We need the bottom closure of a vacuum motor housing, which also carries the lift's ball nut in air. All depths are from the housing's end face, inwards.

The housing offers a 140 mm recess, 8 mm deep, with a 112 mm bore behind it and six M4 threads on a 130 mm circle. Inside, in vacuum, a shaft turns with a blind 38 mm bore whose floor is at 91 mm. The nut's body is 28 mm in diameter and 40 mm long. Its 48 mm flange has six M5 holes on a 38 mm circle, at 0, 45, 135, 180, 225 and 315 degrees. The 16 mm screw reaches up to 76 mm deep. A cover bellows, 64 mm inside, is screwed to the outer face with three M4 screws on the same 130 mm circle.

The nut pushes or pulls up to 2,600 N. Nothing may leak between the two sides. 200 a year.

The nut has to sit inside a turning shaft without joining its vacuum, so plate and cup are one piece with no joint to leak, turned from 6061 bar.

The cup is 34 mm outside, which leaves 2 mm all round to the shaft. Its end stands 4 mm short of the shaft's floor. Around the nut the wall is 3 mm. Past the nut the bore narrows to 18 mm for the screw and ends 82 mm deep, 6 mm beyond the screw's tip, over a 5 mm floor.

The plate is 8 mm thick, too thin for blind M5 threads. A 56 mm boss adds another 8 mm, so the 11.3 mm threads stay closed, and it still fits inside the bellows.

An O-ring groove of 59 mm mean radius seals on the recess floor. The bellows' three M4 threads go right through, because they lie outside that seal.

CAD program (CadQuery, mm):

```python
"""Isolation cup.

Z runs outwards along the axis, and the housing's end face is at Z = 133: a depth d in the brief lies at Z = 133 - d."""

import math
import cadquery as cq

HOUSING_L = 133
PLATE_R = 70
PLATE_T = 8
PLATE_SCREW_R = 65
PLATE_SEAL_R = 59
PLATE_U = HOUSING_L - PLATE_T
GROOVE_W = 2.7
GROOVE_DEEP = 1.5
FIT = 0.02
LOOSE_FIT = 0.04
CUP_R = 17
CUP_U = 46
BOSS_R = 28
BOSS_T = 8
SCREW_R = 8
NUT_R = 14
NUT_L = 40
NUT_SCREW_R = 19
M5_PITCH = 0.8
M4_CLEAR = 4.5


def polar(r, angle):
    return r * math.cos(math.radians(angle)), r * math.sin(math.radians(angle))


def face_groove(r, z, deep=GROOVE_DEEP):
    """Corner points of an O-ring groove in a face at z, from the inside out."""
    return [(r - GROOVE_W / 2, z), (r - GROOVE_W / 2, z + deep), (r + GROOVE_W / 2, z + deep), (r + GROOVE_W / 2, z)]


NUT_SCREWS = [polar(NUT_SCREW_R, a) for a in (0, 45, 135, 180, 225, 315)]
BOSS_U = HOUSING_L + BOSS_T
CUP_BORE_R, CUP_FLOOR_U = SCREW_R + 1, CUP_U + 5
FLANGE_R = PLATE_R - LOOSE_FIT
NUT_BORE_R = NUT_R + FIT
NUT_FLOOR_U = BOSS_U - NUT_L - 1

# Half section as (radius, z) points, edge chamfers included
profile = [
    (0, CUP_U),
    (CUP_R - 1, CUP_U), (CUP_R, CUP_U + 1),
    (CUP_R, PLATE_U),
    *face_groove(PLATE_SEAL_R, PLATE_U),
    (FLANGE_R - 0.8, PLATE_U), (FLANGE_R, PLATE_U + 0.8),
    (FLANGE_R, HOUSING_L - 0.5), (FLANGE_R - 0.5, HOUSING_L),
    (BOSS_R, HOUSING_L),
    (BOSS_R, BOSS_U - 0.5), (BOSS_R - 0.5, BOSS_U),
    (NUT_BORE_R + 0.5, BOSS_U), (NUT_BORE_R, BOSS_U - 0.5),
    (NUT_BORE_R, NUT_FLOOR_U),
    (CUP_BORE_R, NUT_FLOOR_U),
    (CUP_BORE_R, CUP_FLOOR_U),
    (0, CUP_FLOOR_U),
]
cup = cq.Workplane("XZ").polyline(profile).close().revolve(360, (0, 0, 0), (0, 1, 0))

# Clearance holes for the plate screws, and M4 threads for the cover flange
plate_holes = (
    cq.Workplane("XY", origin=(0, 0, PLATE_U))
    .polarArray(PLATE_SCREW_R, 30, 360, 6)
    .circle(M4_CLEAR / 2)
    .extrude(PLATE_T)
)
cover_flange_holes = (
    cq.Workplane("XY", origin=(0, 0, PLATE_U))
    .polarArray(PLATE_SCREW_R, 0, 360, 3)
    .circle(4 / 2)
    .extrude(PLATE_T)
)

# Blind M5 threads for the nut, with the tap drill's run-on and point
thread_r, thread_depth = 5 / 2, 11.3
core_r = thread_r - M5_PITCH / 2
core_depth = thread_depth + 3 * M5_PITCH
tapped_hole = (
    cq.Workplane("XZ")
    .polyline([
        (0, 0), (thread_r, 0), (thread_r, -thread_depth),
        (core_r, -thread_depth), (core_r, -core_depth),
        (0, -core_depth - 0.36 * core_r),
    ])
    .close()
    .revolve(360, (0, 0, 0), (0, 1, 0))
    .val()
)
nut_holes = (
    cq.Workplane("XY", origin=(0, 0, BOSS_U))
    .pushPoints(NUT_SCREWS)
    .eachpoint(lambda loc: tapped_hole.moved(loc), useLocalCoordinates=True)
)

result = cup.cut(plate_holes).cut(nut_holes).cut(cover_flange_holes)
```
